Needed: the side panel of a gantry beam's enclosure, facing the pipetting head. It hides a rail and lead screw, and comes off for service.

Datum: top edge of the enclosure tray's upright lip, on its outer face, at the beam's front end; y to the rear, z up.
- The lip has M3 threads at y = 55, 205 and 285, z = -8. The enclosure is 416 long.
- The tray is 1.5 mm stainless steel. Its lip stands 73 mm high, on a floor that runs 54 mm inward to the beam that carries it.
- An arm joins the mechanism to the head and travels along the beam, between z = 72 and 86.
- Inside, the nearest rigid moving part is 9.5 mm behind the lip's outer face.
- Outside, the head passes 6.5 mm in front of it.
- A hand may press 20 N on the panel while wiping it with alcohol.
- One per machine, 300 machines a year.

Space decides this piece: 6.5 mm to the head outside, with screw heads to fit in as well. A flat strip of 1.5 mm steel with low button heads takes about 3.2 mm of it.

The strip is 416 mm long and 84 mm high. It overlaps the lip by 14 mm, enough for three 3.4 mm holes 6 mm above its lower edge, and rises to 70 mm above the lip. That leaves 2 mm under the travelling arm, so the slot above is no larger below the arm than it must be.

The top edge has no fold, since the arm runs just over it. Pressed there with 20 N, the strip bends together with the lip below it, 70 + 73 = 143 mm in all, and the tray's floor bends too. With only 100 mm of length working, the edge gives 20 × (143³ / 3 + 143² × 54) / (200,000 × 28) = 7.4 mm, against 9.5 mm of room inside.

It is laser cut from DC01 with no bends and powder coated. Three screws hold it.

The model, in FreeCAD:

```python
"""Beam side, in the machine's coordinates: the brief's datum is at x = 187.5, y = -175, z = 316, and x runs inward."""

import FreeCAD as App
import Part
from FreeCAD import Vector

BEAM_FRONT = -175
CASE_X = 186
CASE_T = 1.5
BAND_TOP = 302
SLOT_LOW = 386
CASE_BACK = 241
CLEARANCE = 3.4

side = Part.makeBox(CASE_T, CASE_BACK - BEAM_FRONT, SLOT_LOW - BAND_TOP, Vector(CASE_X, BEAM_FRONT, BAND_TOP))
holes = [
    Part.makeCylinder(CLEARANCE / 2, CASE_T + 2, Vector(CASE_X - 1, y, BAND_TOP + 6), Vector(1, 0, 0))
    for y in (-120, 30, 110)
]

result = side.cut(holes)
Part.show(result)
```
